The lid of a dry box in a pool cleaner is screwed down flat onto a flange, and a seal in the flange's groove has to keep out water at 2.5 m and hold a leak test at 0.5 bar. The groove is 3.6 mm wide and 2.8 mm deep, its middle line is a rectangle of 222 × 116 mm with corners of 8 mm radius, and at the test the lid may rise by 0.45 mm between its screws. It will be opened now and then to change a battery; 20,000 are needed a year.

The lid's rise sets the height. A ring 3.7 mm high is squeezed by 0.9 mm, or 24%, where the lid lies flat. Where it rises by 0.45 mm, 12% is left, so the ring still bears everywhere.

Rubber changes shape but not volume, so the groove must have room for it. At 2.3 mm wide the section fills 8.5 of the groove's 10.1 mm², and the lid can close fully.

Silicone of 50 Shore A is soft enough not to bend the lid much, and takes little set between battery changes. The ring is pressed in one piece to the groove's own outline, with no joint to leak. The mould parts at half height, so that flash stays off both sealing faces.

CAD program (CadQuery, mm):

```python
"""Box gasket."""

import cadquery as cq

BOX_Y = 78.5
BOX = (216, 110)
BOX_CORNER = 5
GASKET_OFF = 3
GASKET = (2.3, 3.7)


def box_size(more):
    return [v + 2 * more for v in BOX]


def box_block(more, low, high):
    return (
        cq.Workplane("XY", origin=(0, BOX_Y, low))
        .rect(*box_size(more))
        .extrude(high - low)
        .edges("|Z")
        .fillet(BOX_CORNER + more)
    )


def box_ring(more, wide, low, high):
    return box_block(more + wide / 2, low, high).cut(box_block(more - wide / 2, low, high))


gasket = box_ring(GASKET_OFF, GASKET[0], 0, GASKET[1])

result = gasket
```
